Inside the roof of a toy car, something has to join the cabin to the lever it swings on. That is your part.

Measure from the lever's pin. The lever's eye is 2.8 mm wide and 2.3 mm in radius, and the lever runs on from it just as wide and 4.6 mm deep. From the pin the lever points forward, anywhere from 16° below level, then down and round to 35° below level at the rear. The pin is a coiled one, 2 x 8 mm, pushed in from the left.

The cabin offers two posts, 7.9 mm either side of the centre and 5.8 mm ahead of the pin. Their faces look down from 1.35 mm above it. Each has a 3.4 mm spigot, 0.6 mm long, around a 1.65 mm pilot hole, 5.7 mm deep from the spigot's end. The roof leaves 3.2 mm above the pin.

A child may pull the cabin with 90 N. Yearly need: 100,000.

The lever needs a fork, and the posts need two ears. One ABS moulding gives both, parted at the height of the pin, with a side pin for its hole. Straight walls would drag in the mould, so they have 0.6° of draft, taken off the plastic, which costs less than 0.05 mm.

The cheeks stand 3.1 mm apart where they are closest, 0.15 mm clear of the eye on each side. The fork is 8.8 mm wide overall, so the 8 mm pin ends inside it against a shoulder.

The cheeks can only be joined where the lever never goes. That is a bridge ahead of the eye and above the lever, 1.3 mm thick, its underside 1.75 mm over the pin. The lever's flank just passes beneath it at 16°. The bridge's top is 3.05 mm over the pin, under the roof.

The ears are 3.4 mm thick and carry the pull in bending and in twist, since the pin lies behind the screws. At 90 N each ear takes 45 N on a root of 5.2 x 3.4 mm. Bending is 45 x 3.5 = 158 N·mm, or 16 MPa; twist is 45 x 5.1 = 230 N·mm, or 16.5 MPa in shear. Together that is about 33 MPa, and ABS yields at about 45 MPa. So the ears bear about 120 N, which a pull test must confirm. Ears of 2.4 mm would reach about 62 MPa and start to give at about 65 N, 25 N too early.

The screws pass through 2.8 mm of ear before they reach the spigots. They are 2 x 8 mm, which leaves 5.2 mm in the 5.7 mm pilot holes; 2 x 6 mm screws would have only 3.2 mm to hold in. Recesses of 3.6 mm fit over the spigots, so the two 2 mm screws only clamp and do not locate.

CAD program (FreeCAD, mm):

```python
"""Cabin bracket.

Drawn where it sits in the car: +x is the car's left, -y is forward and z is up. The lever's pin lies at y 7.5, z 31.45.
"""

import math
import FreeCAD as App
import Part
from FreeCAD import Vector

CORE_DRAFT = 0.6
PLAY = 0.15  # beside a knuckle
PIN_D = 2.0
PIN_LEAD = 0.4
PIN_STOP = 1.3
HINGE_PIN_L = 8.0
SCREW_FREE = 2.2
LINK_FOOT = (-7.0, 21.3)
LINK_L = 17.7
LINK_ANGLE = 35.0
CABIN_PIVOT = (LINK_FOOT[0] + LINK_L * math.cos(math.radians(LINK_ANGLE)), LINK_FOOT[1] + LINK_L * math.sin(math.radians(LINK_ANGLE)))
EYE_R, KNUCKLE_HALF, FORK_HALF = 2.3, 1.4, 4.4  # radius and half width of the lever's eye, half width of the fork
BRACKET_SCREW, BRACKET_EAR_Z, BRACKET_PILOT = (7.9, 1.7), (29.4, 32.8), (3.4, 0.6)  # x and y of the left screw, underside and top of the ears, diameter and length of the posts' spigots
BRACKET_EAR = [(2.0, 5.15, 0), (2.0, 2.9, 0), (5.2, -1.2, 2), (10.8, -1.2, 2.6), (10.8, 4.6, 2.6)]  # plan; its root runs on into the cheek
BRACKET_BRIDGE = (2.4, 5.0, 33.2, 34.5)  # y from and to, z from and to


def rect(u0, u1, v0, v1):
    return [(u0, v0, 0), (u1, v0, 0), (u1, v1, 0), (u0, v1, 0)]


def inset(points, by):
    """The convex, counterclockwise outline with each side moved inward by a distance. Corner radii follow."""
    ps = [Vector(u, v, 0) for u, v, _ in points]
    normals = [Vector(0, 0, 1).cross(b - a).normalize() for a, b in zip(ps, ps[1:] + ps[:1])]
    out = []
    for k, p in enumerate(ps):
        a, b = normals[k - 1], normals[k]
        q = p + Vector(b.y - a.y, a.x - b.x, 0) * (by / a.cross(b).z)
        r = points[k][2]
        out.append((q.x, q.y, r - by if r else 0))
    return out


def outline(corners, radii):
    """A closed wire whose corners are rounded by radii."""
    edges, ends, n = [], [], len(corners)
    for k, p in enumerate(corners):
        a, b = corners[k - 1] - p, corners[(k + 1) % n] - p
        half = a.getAngle(b) / 2
        u, v = a.normalize(), b.normalize()
        if radii[k]:
            back = radii[k] / math.tan(half)
            crown = p + (u + v).normalize() * (radii[k] / math.sin(half) - radii[k])
            start, end = p + u * back, p + v * back
            ends.append((start, end, Part.Arc(start, crown, end).toShape()))
        else:
            ends.append((p, p, None))
    for (_, end, corner), (start, _, _) in zip(ends, ends[1:] + ends[:1]):
        if corner is not None:
            edges.append(corner)
        if (start - end).Length > 1e-5:
            edges.append(Part.LineSegment(end, start).toShape())
    return Part.Wire(edges)


def flat(points, at):
    """The outline (x, y, radius) as a wire at that height."""
    return outline([Vector(u, v, at) for u, v, _ in points], [r for _, _, r in points])


def prism(points, start, end, draft):
    """The outline drawn from start to end along z, narrowing by the draft."""
    by = abs(end - start) * math.tan(math.radians(draft))
    return Part.makeLoft([flat(points, start), flat(inset(points, by), end)], True, True)


def parted(points, low, parting, high, draft):
    """The outline drawn both ways from the mould's parting, with draft."""
    slope = math.tan(math.radians(draft))
    return Part.makeLoft([flat(inset(points, abs(at - parting) * slope), at) for at in (low, parting, high)], True, True)


def rod(at, d, start, end, draft):
    """A core pin of diameter d at start, narrowing upward to its end."""
    long = end - start
    return Part.makeCone(d / 2, d / 2 - long * math.tan(math.radians(draft)), long, Vector(at[0], at[1], start))


def pair(solid):
    return [solid, solid.mirror(Vector(0, 0, 0), Vector(1, 0, 0))]


def fork_hole(at):
    """Through both cheeks of a fork on the centre line; the pin comes from the left.

    It has a lead-in, and runs on beyond a shoulder that the pin's tip is driven against.
    """
    y, z = at
    way = Vector(-1, 0, 0)
    tip = FORK_HALF - HINGE_PIN_L
    beyond = tip + FORK_HALF + 0.1
    slope = math.tan(math.radians(CORE_DRAFT))
    return [
        Part.makeCone(PIN_D / 2 + PIN_LEAD + 0.1, PIN_D / 2, PIN_LEAD + 0.1, Vector(FORK_HALF + 0.1, y, z), way),
        Part.makeCylinder(PIN_D / 2, HINGE_PIN_L - PIN_LEAD, Vector(FORK_HALF - PIN_LEAD, y, z), way),
        Part.makeCone(PIN_STOP / 2, PIN_STOP / 2 - slope * beyond, beyond, Vector(tip, y, z), way),
    ]


def make_cabin_bracket():
    """The fork that hangs the cabin on its link."""
    (y, z), (front, rear, low, top), (pilot, deep), gap = CABIN_PIVOT, BRACKET_BRIDGE, BRACKET_PILOT, KNUCKLE_HALF + PLAY
    slope = math.tan(math.radians(CORE_DRAFT))
    up = (top - z) * slope  # what the draft takes off at the top; the mould parts at the pin's height
    cheek = [(front + up, top, 0), (front, z, 0), (front + EYE_R * slope, z - EYE_R, 0), (y + EYE_R + EYE_R * slope, z - EYE_R, EYE_R), (y + EYE_R - up, top, 1)]
    side = outline([Vector(-5, u, v) for u, v, _ in cheek], [r for _, _, r in cheek])
    p = Part.Face(side).extrude(Vector(10, 0, 0))
    p = p.common(parted(rect(-FORK_HALF, FORK_HALF, front - 1, y + 3), z - 3, z, top + 1, CORE_DRAFT))
    p = p.cut(prism(rect(-gap, gap, front - 1, y + 3), low, z - 3, -CORE_DRAFT))
    p = p.cut(prism(rect(-gap, gap, rear, y + 3), low, top + 1, -CORE_DRAFT))
    p = p.fuse(pair(parted(BRACKET_EAR, BRACKET_EAR_Z[0], z, BRACKET_EAR_Z[1], CORE_DRAFT))).removeSplitter()
    p = p.cut(pair(rod(BRACKET_SCREW, pilot + 0.2, BRACKET_EAR_Z[1] - deep, BRACKET_EAR_Z[1], -CORE_DRAFT)))
    return p.cut(pair(rod(BRACKET_SCREW, SCREW_FREE, *BRACKET_EAR_Z, -CORE_DRAFT)) + fork_hole(CABIN_PIVOT))


result = make_cabin_bracket()
Part.show(result)
```
